This housing carries a servomotor's rear bearing, brake and connectors. Datum: front joint face; x sideways, y up.

- Stator housing: 112 mm cross with 74 mm arms, 100 mm seat 10 deep, M5 threads at (±48.5, ±29), 4 mm dowel at (−30, −49). Live winding heads, 64 to 87 mm across, end 9 mm ahead and need 3 mm of air.
- Bearing: 40 x 12 mm from 3 mm ahead, then a 1.5 mm spring.
- Winding sockets through the wall at x = ±41.5: 15 x 6.4 and 8 x 6.4 mm.
- Brake: 76 x 30 mm, seated at 13 mm, 14 N·m, three M4 on 66 mm.
- Two connectors on top, at 24 mm: flanges 28 mm square, M3 on 22.6, 16 mm necks.
- Cover, joint at 49 mm: 91.85 mm spigot, M4 at (±49.5, ±17), dowel at (−30, −49).

An M4 earth screw is needed. IP65, 110 °C, 400 a year.

Spigot and bearing seat are turned in one chucking from 6061, since they set the rotor's air gap. Then come the brake's seat and a 92 mm room behind it, and last the milled outline.

The 7 mm spigot would come too close to the winding heads, so I hollow it between 52 and 92 mm diameter. The bearing keeps its hub in the middle. The wall behind is 14.5 mm thick, with 13 under the brake, enough thread for its three M4 screws. Two windows, 19 and 12 mm long and 8 wide, let the sockets through.

The connectors sit 41 mm apart. Their 29 mm pads then reach 35 mm from the centre, just inside the 37 mm half-width of the arm. The pads are cut 1.3 mm deep, below the 1 mm grooves of the outside, so the gaskets lie flat. The M3 holes stay blind, with about 2 mm of roof under them, so no water follows the threads.

The model, in build123d:

```python
"""Rear housing."""

from math import cos, hypot, radians, sin, tan
from build123d import *

EDGE, SEAM = 0.5, 0.3            # lead-in on shafts and bores; broken edge of seams and of narrow shoulders
PITCH = {3: 0.5, 4: 0.7, 5: 0.8, 6: 1, 8: 1.25}
CLEARANCE = {3: 3.4, 4: 4.5, 5: 5.5, 6: 6.6, 8: 9}
RUN_OUT = 2                      # pitches by which a tap drill goes past the thread
DRILL_ANGLE = 140
SLIP = 0.05
SPIGOT_L = 7
GLAND_AT, GLAND_W, GLAND_DEPTH = 2, 2.8, 1.5
LEAD_IN, LEAD_IN_L = 0.8, 1.7    # 25 degrees, where an O-ring enters a bore
REAR_L = 49
FRAME_W, ARM_W, NOTCH_R, ARM_R = 112, 74, 8.5, 1.5     # cross-shaped outline, the same as the stator housing's
FLUTE_R, FLUTE_DEPTH = 2, 1      # the shallow lengthwise grooves
FLUTE_SEAT = FLUTE_R - FLUTE_DEPTH
SPOT_DEPTH = FLUTE_DEPTH + 0.3   # sealing faces lie below the grooves that run into them
FRAME_FLUTE_PITCH = 16
FRAME_FLUTES = 4
MOTOR_PILOT = 100
REAR_BEARING_D = 40
REAR_BEARING_W = 12
REAR_BEARING_AT = -3
WAVE_L = 1.5
BRAKE_D = 76
BRAKE_AT = 13
BRAKE_PCD = 66
REAR_ROOM, REAR_FLOOR, WALL_RELIEF = 92, 14.5, (52, 92)
REAR_SCREW_GRID = (97, 58)
REAR_SCREW_SEAT = 38
REAR_SCREW_BORE = 9.5
COVER_SCREW_GRID = (99, 34)
COVER_SCREW_SEAT = 22
COVER_SCREW_L = 30
DOWEL_D = 4
DOWEL_SEAT = 6
DOWEL_HOLE = 4.2
DOWEL_HOLE_L = 5
DOWEL_BORE = DOWEL_D - 0.02
REAR_DOWEL = (-30, -49)
EARTH_R = 42
EARTH_ANGLE = 28
PHASE_PLUG = (15, 6.4, 9, 1, 8, 4.2)
PAIR_PLUG = (8, 6.4, 7, 1, 8, 2.5)
STEM_R = 41.5
WINDOW_W, WINDOW_OVER = 8, 4
PLUG_AT = 24
PLUG_APART = 41
PLUG_FLANGE_T = 2.5
PLUG_HOLES = 22.6
GASKET_T = 0.5
PLUG_PAD, PLUG_PAD_R, PLUG_WAY, PLUG_SCREW_L = 29, 3, 16, 8
UP, DOWN = (Align.CENTER, Align.CENTER, Align.MIN), (Align.CENTER, Align.CENTER, Align.MAX)


def row(count, pitch):
    return [(k - (count - 1) / 2) * pitch for k in range(count)]


def grid(across, high):
    return [(sx * across / 2, sy * high / 2) for sx, sy in ((1, 1), (-1, 1), (-1, -1), (1, -1))]


def polar(r, angle):
    return r * cos(radians(angle)), r * sin(radians(angle))


def circle_of(count, d, first):
    return [polar(d / 2, first + 360 * k / count) for k in range(count)]


def pinwheel(x, y):
    return [(x, y), (-y, x), (-x, -y), (y, -x)]


def contour(start, *steps, bore=False, ends=(EDGE, EDGE)):
    """Points (r, z) of a stepped shaft or bore. A step is (diameter, z where it ends); outer corners are chamfered."""
    side, points = -1 if bore else 1, []
    for k, (d, end) in enumerate(steps):
        r = d / 2
        first = min(EDGE, max(side * (r - steps[k - 1][0] / 2), 0)) if k else ends[0]
        last = min(EDGE, max(side * (r - steps[k + 1][0] / 2), 0)) if k + 1 < len(steps) else ends[1]
        for point in ((r - side * first, start), (r, start + first), (r, end - last), (r - side * last, end)):
            if not points or hypot(point[0] - points[-1][0], point[1] - points[-1][1]) > 1e-6:
                points.append(point)
        start = end
    return points


def half_section(outside, inside=None):
    """The face between two contours, to be revolved about Z."""
    inside = inside or [(0, outside[0][1]), (0, outside[-1][1])]
    with BuildSketch(Plane.XZ) as section:
        with BuildLine():
            Polyline(*outside, *inside[::-1], close=True)
        make_face()
    return section.sketch


def band(d0, d1, z0, z1):
    """The section of a plain ring or groove."""
    return half_section([(max(d0, d1) / 2, z0), (max(d0, d1) / 2, z1)], [(min(d0, d1) / 2, z0), (min(d0, d1) / 2, z1)])


def spigot(pilot, face, way, play=SLIP):
    """Contour of a spigot that stands out from a face, to the rear (1) or the front (-1)."""
    if way > 0:
        return contour(face, (pilot - play, face + SPIGOT_L), ends=(0, EDGE))
    return contour(face - SPIGOT_L, (pilot - play, face), ends=(EDGE, 0))


def led_in(bore, front=True, rear=True):
    """The contour of a bore, with the O-ring's lead-in in place of the chamfer at a mouth."""
    bore = list(bore)
    for wanted, mouth, wall, way in ((front, 0, 1, 1), (rear, -1, -2, -1)):
        if wanted:
            r, z = bore[wall][0], bore[mouth][1]
            bore[mouth], bore[wall] = (r + LEAD_IN, z), (r, z + way * LEAD_IN_L)
    return bore


def gland(pilot, face, way):
    """Its O-ring groove: mouth, root, from, to."""
    return pilot, pilot - 2 * GLAND_DEPTH, *sorted((face + way * GLAND_AT, face + way * (GLAND_AT + GLAND_W)))


def drill_point(d):
    return d / 2 / tan(radians(DRILL_ANGLE / 2))


def drilled(d, depth):
    """The room of a blind hole, from z = 0 down."""
    with BuildPart() as hole:
        revolve(half_section([(d / 2, 0), (d / 2, -depth), (0, -depth - drill_point(d))], [(0, 0)]), Axis.Z)
    return hole.part


def tapped(d, depth, pitch=None):
    """The room of a blind tapped hole, from z = 0 down."""
    pitch = pitch or PITCH[d]
    with BuildPart() as hole:
        add(drilled(d - pitch, depth + RUN_OUT * pitch))
        Cylinder(d / 2, depth, align=DOWN)
    return hole.part


def dowel_seat():
    """The room of a reamed blind hole, from z = 0 down."""
    with BuildPart() as hole:
        add(drilled(DOWEL_D - 0.2, DOWEL_SEAT + 1))
        Cylinder(DOWEL_BORE / 2, DOWEL_SEAT, align=DOWN)
    return hole.part


def on_front(points, z=0):
    return [Location((x, y, z), (180, 0, 0)) for x, y in points]


def on_rear(points, z):
    return [Location((x, y, z)) for x, y in points]


def cross_outline(width, arm, notch_r):
    """A square with its four corners relieved."""
    with BuildSketch() as cross:
        Rectangle(width, arm)
        Rectangle(arm, width)
        fillet([v for v in cross.vertices() if max(abs(v.X), abs(v.Y)) > width / 2 - 0.01], ARM_R)
        fillet([v for v in cross.vertices() if max(abs(v.X), abs(v.Y)) < arm / 2 + 0.01], notch_r)
    return cross.sketch


def frame(length):
    """A length of the cross-shaped outline, its edges broken at both seams."""
    with BuildPart() as body:
        extrude(cross_outline(FRAME_W, ARM_W, NOTCH_R), length)
        chamfer(body.edges().filter_by(Plane.XY), SEAM)
    return body.part


def motor_flutes():
    with BuildSketch() as flutes:
        with Locations(*[p for across in row(FRAME_FLUTES, FRAME_FLUTE_PITCH) for p in pinwheel(FRAME_W / 2 + FLUTE_SEAT, across)]):
            Circle(FLUTE_R)
    return flutes.sketch


REAR_HOLES, COVER_HOLES = grid(*REAR_SCREW_GRID), grid(*COVER_SCREW_GRID)
BRAKE_HOLES = circle_of(3, BRAKE_PCD, 90)
EARTH_HOLE = polar(EARTH_R, EARTH_ANGLE)
PLUG_SIDES = row(2, PLUG_APART)                         # signal at -x, power at +x
WINDOWS = [(STEM_R, PHASE_PLUG[0] + WINDOW_OVER), (-STEM_R, PAIR_PLUG[0] + WINDOW_OVER)]     # place across, and length
REAR_SPIGOT, REAR_GLAND = spigot(MOTOR_PILOT, 0, -1), gland(MOTOR_PILOT, 0, -1)
WAVE_AT = REAR_BEARING_AT + REAR_BEARING_W
REAR_INSIDE = led_in(contour(-SPIGOT_L, (REAR_BEARING_D, WAVE_AT + WAVE_L), (REAR_BEARING_D - 8, BRAKE_AT), (BRAKE_D + SLIP, REAR_FLOOR), (REAR_ROOM, REAR_L), bore=True), front=False)
PLUG_PLACES = [Location(Plane((x, FRAME_W / 2 - SPOT_DEPTH, PLUG_AT), x_dir=(0, 0, 1), z_dir=(0, 1, 0))) for x in PLUG_SIDES]
PLUG_TAP, COVER_TAP = PLUG_SCREW_L - PLUG_FLANGE_T - GASKET_T + 1, COVER_SCREW_L - COVER_SCREW_SEAT + 2
PLUG_WAY_DEPTH = 22

with BuildPart() as rear:
    add(frame(REAR_L))
    extrude(motor_flutes(), REAR_L, mode=Mode.SUBTRACT)
    revolve(half_section(REAR_SPIGOT), Axis.Z)
    for room in (half_section(REAR_INSIDE), band(*REAR_GLAND), band(*WALL_RELIEF, -SPIGOT_L, 0)):
        revolve(room, Axis.Z, mode=Mode.SUBTRACT)
    with Locations(*BRAKE_HOLES, EARTH_HOLE):
        Cylinder(4 / 2, REAR_FLOOR, align=UP, mode=Mode.SUBTRACT)
    with BuildSketch():
        for across, length in WINDOWS:
            with Locations((across, 0)):
                SlotOverall(length, WINDOW_W, rotation=90)
    extrude(amount=REAR_FLOOR + EDGE, mode=Mode.SUBTRACT)
    with Locations(*on_rear(REAR_HOLES, REAR_L)):
        CounterBoreHole(CLEARANCE[5] / 2, REAR_SCREW_BORE / 2, REAR_L - REAR_SCREW_SEAT)
    with Locations(*on_rear(COVER_HOLES, REAR_L)):
        add(tapped(4, COVER_TAP), mode=Mode.SUBTRACT)
    with Locations(*on_front([REAR_DOWEL])):
        add(drilled(DOWEL_HOLE, DOWEL_HOLE_L), mode=Mode.SUBTRACT)
    with Locations(*on_rear([REAR_DOWEL], REAR_L)):
        add(dowel_seat(), mode=Mode.SUBTRACT)
    with BuildSketch(*[Plane(place) for place in PLUG_PLACES]):
        RectangleRounded(PLUG_PAD, PLUG_PAD, PLUG_PAD_R)
    extrude(amount=SPOT_DEPTH, mode=Mode.SUBTRACT)
    with Locations(*PLUG_PLACES):
        Cylinder(PLUG_WAY / 2, PLUG_WAY_DEPTH, align=DOWN, mode=Mode.SUBTRACT)
        with GridLocations(PLUG_HOLES, PLUG_HOLES, 2, 2):
            add(tapped(3, PLUG_TAP), mode=Mode.SUBTRACT)

result = rear.part
```
